We need the body of a shallow drawer that hangs under a tool cart's top tray: 20,000 a year. It carries 10 kg of hand tools, up to 250 mm long and 40 mm high, and bare hands reach in.

Heights are below the tray's underside, depths behind the back face of the drawer's front panel.
- Two ball slides with 300 mm stroke hang on faces 920 mm apart, coated 80 µm thick. Each needs 12.7 to 13.5 mm between that face and the drawer once both are coated. Their centreline is at height 33 mm. Holes for 4 mm fasteners lie at depths 39.5, 167.5 and 263.5 mm.
- The front panel is a separate steel sheet, 906 mm long, flat from height 13 to 60 mm. It is joined to your part before coating.
- A cross tie hangs at depth 307 mm. Keep within heights 5 to 70 mm.

Side space sets the width. At 893.4 mm there is 13.3 mm bare on each side, or 13.14 mm with powder on both faces, near the middle of the slides' window.

The pan is 301 mm deep, so the 300 mm stroke brings nearly all of it out and the tie stays clear. Walls 49 mm high leave 48 mm inside. It is folded from 0.8 mm DC01 and powder coated. If the back wall takes half the load, it sees 49 N x 893 mm / 8 = 5.5 Nm, about 17 MPa.

The sides and back are hemmed inward, so the rim has no cut edge on top. Below it, cut edges stay within reach of bare hands: the hems' own, which face down 40 mm above the floor, the walls' upright ends at the open back corners, and those of the upstand and tabs at the front. Left sharp, they could cut a hand, so the flat blank is deburred and its edges are rounded to at least 0.2 mm on both faces, by brushing before it is folded. That leaves at most 0.4 mm of the 0.8 mm edge flat, and powder covers a rounded edge better than a sharp one. The front is left open for the panel: a 16 mm upstand along the floor and a tab at each side, 16 mm wide and 30 mm high, give flat laps that spot-welding electrodes can reach. Three 4.3 mm holes in each side, 27 mm up, take the slides.

The model, in CadQuery:

```python
"""Drawer pan.

The origin is midway between the sides, at the front panel's back face and the pan's underside, which hangs at
the brief's height 60 mm. Y is the brief's depth, but Z runs up. SLIDE_Z and DRAWER_Z are heights above the ground.
"""

import cadquery as cq

LENGTH = 1000
DRAWER_T = 0.8
BEND_R, CORNER_R = 1, 1  # inside radius in thin sheet; least radius on a blank's outline
INSET, HEM = 4, 6  # from a pan's outside to its corner relief; flat of a hem
RIVET_HOLE = 4.3
LEG_FACE = 40
SLIDE_SETBACK = 1.5
SLIDE_Z = 655
SLIDE_L, SIDE_SPACE = 300, 13.3  # 13.1 once coated; the sprung mounting tabs take 12.7 to 13.5
SLIDE_HOLES = [38 + 32 * i for i in (0, 4, 7)]
CARRIER_X = LENGTH / 2 - LEG_FACE
DRAWER_L, DRAWER_H = 2 * (CARRIER_X - SIDE_SPACE), 49
DRAWER_W = SLIDE_L + 1
DRAWER_Z = 628
DRAWER_RIVETS = [(SLIDE_SETBACK + y, SLIDE_Z - DRAWER_Z) for y in SLIDE_HOLES]
LAP, TAB_H = 16, 30  # the front is spot welded to two tabs and an upstand


def wall_section(plane, outside, height, t, hem=False):
    """Section of a pan's wall, from the floor's edge up."""
    bend = BEND_R + t  # outside radius
    section = (
        cq.Workplane(plane)
        .moveTo(outside - INSET, 0)
        .lineTo(outside - bend, 0)
        .tangentArcPoint((outside, bend), relative=False)
    )
    if hem:
        top = height - bend
        section = (
            section.lineTo(outside, top)
            .tangentArcPoint((outside - 2 * bend, top), relative=False)
            .lineTo(outside - 2 * bend, top - HEM)
            .lineTo(outside - 2 * bend + t, top - HEM)
            .lineTo(outside - 2 * bend + t, top)
            .tangentArcPoint((outside - t, top), relative=False)
        )
    else:
        section = section.lineTo(outside, height).lineTo(outside - t, height)
    return (
        section.lineTo(outside - t, bend)
        .tangentArcPoint((outside - bend, t), relative=False)
        .lineTo(outside - INSET, t)
        .close()
    )


def blank_corners(piece, t):
    """The corners of a sheet piece's outline: the straight edges that cross its thickness."""
    return piece.edges().filter(lambda edge: edge.geomType() == "LINE" and abs(edge.Length() - t) < 1e-4)


floor = cq.Workplane("XY", origin=(0, DRAWER_W / 2, 0)).box(
    DRAWER_L - 2 * INSET, DRAWER_W - 2 * INSET, DRAWER_T, centered=(True, True, False)
)
side = wall_section(
    cq.Plane.named("XZ", origin=(0, INSET, 0)), DRAWER_L / 2, DRAWER_H, DRAWER_T, hem=True
).extrude(2 * INSET - DRAWER_W)
tab = wall_section(
    cq.Plane(origin=(DRAWER_L / 2, 0, DRAWER_H / 2), xDir=(0, -1, 0), normal=(0, 0, -1)), 0, LAP, DRAWER_T
).extrude(TAB_H / 2, both=True)
back = wall_section(cq.Plane.named("YZ"), DRAWER_W, DRAWER_H, DRAWER_T, hem=True).extrude(
    DRAWER_L / 2 - INSET, both=True
)
upstand = wall_section(
    cq.Plane(origin=(0, 0, 0), xDir=(0, -1, 0), normal=(-1, 0, 0)), 0, LAP, DRAWER_T
).extrude(DRAWER_L / 2 - LAP - INSET, both=True)

pan = floor.union(side).union(tab).mirror("YZ", union=True).union(back).union(upstand).clean()
# The blank is also deburred, with its edges rounded to at least 0.2 mm on both faces; that isn't modelled
pan = blank_corners(pan, DRAWER_T).fillet(CORNER_R)

rivet_holes = (
    cq.Workplane("YZ").pushPoints(DRAWER_RIVETS).circle(RIVET_HOLE / 2).extrude(DRAWER_L, both=True)
)
result = pan.cut(rivet_holes)
```
